A belt idler turns on two small ball bearings, held to a flat slider by a shouldered 5 mm axle. Something must hold the bearings off the slider.

- Bearings: 5 mm bore, inner ring 6.9 mm outside diameter, outer ring 11 mm. Only the inner ring may be touched.
- Below the bearings the idler continues for 4.5 mm with a 9.6 mm bore. It turns and must clear the slider by at least 0.3 mm.
- The bearings may stand up to 5.5 mm above the slider.
- The axle clamps inner rings and spacer with about 1 kN.
- The belt pulls sideways with 100 N, 5 mm above the lower bearing's underside.
- Three idlers a machine, 1,200 spacers a year.

A small ring under steady clamping load is a bar-turned part. I use 303 stainless, which turns cleanly and needs no plating that could change its length.

- Length 5 mm: the idler reaches 4.5 mm down, so it clears the slider by 0.5 mm.
- The upper end tapers over 1.5 mm to 6.9 mm, the inner ring's diameter. It cannot rub on the outer ring.
- The body is 9 mm in diameter and leaves 0.3 mm all round inside the idler's bore. That gives the broadest foot on the slider: the belt's 100 N acts 10 mm up and tilts with 1 N m, while 1 kN on a 4.5 mm radius resists with 4.5 N m.
- The bore is 5.1 mm, free on the axle.
- The smallest face, between 6.9 and 5.1 mm, is 17 mm². At 1 kN it sees 59 MPa.

CAD program (CadQuery, mm):

```python
"""Idler spacer."""

import cadquery as cq

BEARING_INNER = 6.9
SPACER_L = 5


def turned(*points):
    """A body of revolution about z through (diameter, z) points."""
    return (
        cq.Workplane("XZ")
        .polyline([(d / 2, z) for d, z in points])
        .close()
        .revolve(360, (0, 0), (0, 1))
    )


spacer = turned((5.1, 0), (9, 0), (9, SPACER_L - 1.5), (BEARING_INNER, SPACER_L), (5.1, SPACER_L))

result = spacer
```
